Low at the front of a line-following robot car, this plate ties the side walls together and carries the board that reads the tape.

Measure x from the centre line and y rearward from the front axle.

- Wall inner faces at x = ±29.5; walls 4.5 mm thick, with gearboxes outside them. Slots 4.9 mm high run from y = -2.2 to 8.2, and a 3.4 mm hole is at y = 13.5.
- The walls' sloping front edge limits the plate to y = -7.5 or later.
- Line board above, on 3 mm standoffs: M3 at (±22, 1).
- Its three sensors, each 10.2 x 5.8 mm, hang past the plate at x = -13, 0 and 13, y = 5.5, and must see the floor.
- A light board higher up, centred on y = 13.5, must shine on the floor.
- The load is only the board, some 10 g, but pupils will dismantle it repeatedly.
- 3,000 a year.

Sensors and light both need to look down, so one notch serves both. It is 37.2 mm wide, starts at y = 2.1 and runs out through the rear edge at y = 20. That leaves 0.5 mm round the outer sensors and a front bar 8.6 mm deep.

The plate is laser-cut from 4.5 mm acrylic. One 10 mm tab at each end enters the wall slot, cut to 4.1 mm long so that it ends inside even the thinnest wall. For repeated dismantling, each end has a T-slot with a steel M3 nut instead of a thread in the plastic.

The T-slot runs 8.5 mm into an arm 10.9 mm wide, so only 2.4 mm remains between its end and the notch, and 1.9 mm between each board hole and the notch's corner. That is enough for a 10 g board, but the screws should be driven gently.

The part in CadQuery (millimetres):

```python
"""Nose plate."""

import cadquery as cq

SIDES = (-1, 1)
PLATE = 4.5
CROSS_TAB, LEAD_IN = 4.1, 0.7  # a cross plate's tab ends short of the gearbox behind the thinnest wall, and every tab has cut corners
M3_FREE = 3.4
NUT_SLOT, NUT_DEPTH, SCREW_DEPTH = (5.75, 2.7), 3, 8.5  # T-slot for an ISO 4032 M3 nut
WALL_OUT = 34
WALL_IN = WALL_OUT - PLATE
NOSE_PLATE_YS = (-6.5, 20)
NOSE_TAB_YS = (-2, 8)
NOSE_SCREW_Y = 13.5
LINE_Y = 1
LINE_SCREW_X = 22
SENSOR_PITCH = 13
SENSOR_Y = 4.5
SENSOR = (10.2, 5.8, 7)


def span(xs, ys):
    """A rectangle between two x and two y, as thick as the plate."""
    return (
        cq.Workplane("XY")
        .center(sum(xs) / 2, sum(ys) / 2)
        .rect(abs(xs[1] - xs[0]), abs(ys[1] - ys[0]))
        .extrude(PLATE)
    )


def t_slot():
    """The slot of a screw that enters an edge at the origin toward -y, crossed by the slot of its nut."""
    screw = span((-M3_FREE / 2, M3_FREE / 2), (1, -SCREW_DEPTH))
    nut = span((-NUT_SLOT[0] / 2, NUT_SLOT[0] / 2), (-NUT_DEPTH, -NUT_DEPTH - NUT_SLOT[1]))
    return screw.union(nut)


# the tabs of both ends are one bar across the plate
tab_reach = WALL_IN + CROSS_TAB
tabs = span((-tab_reach, tab_reach), NOSE_TAB_YS).edges("|Z").chamfer(LEAD_IN)
plate = span((-WALL_IN, WALL_IN), NOSE_PLATE_YS).union(tabs)

for side in SIDES:
    plate = plate.cut(
        t_slot()
        .rotate((0, 0, 0), (0, 0, 1), -side * 90)
        .translate((side * WALL_IN, NOSE_SCREW_Y, 0))
    )

reach = SENSOR_PITCH + SENSOR[0] / 2 + 0.5  # the line sensors and the floor light look down through this notch
plate = plate.cut(span((-reach, reach), (LINE_Y + SENSOR_Y - SENSOR[1] / 2 - 0.5, NOSE_PLATE_YS[1])))

line_screws = (
    cq.Workplane("XY")
    .pushPoints([(side * LINE_SCREW_X, LINE_Y) for side in SIDES])
    .circle(M3_FREE / 2)
    .extrude(PLATE)
)

result = plate.cut(line_screws)
```
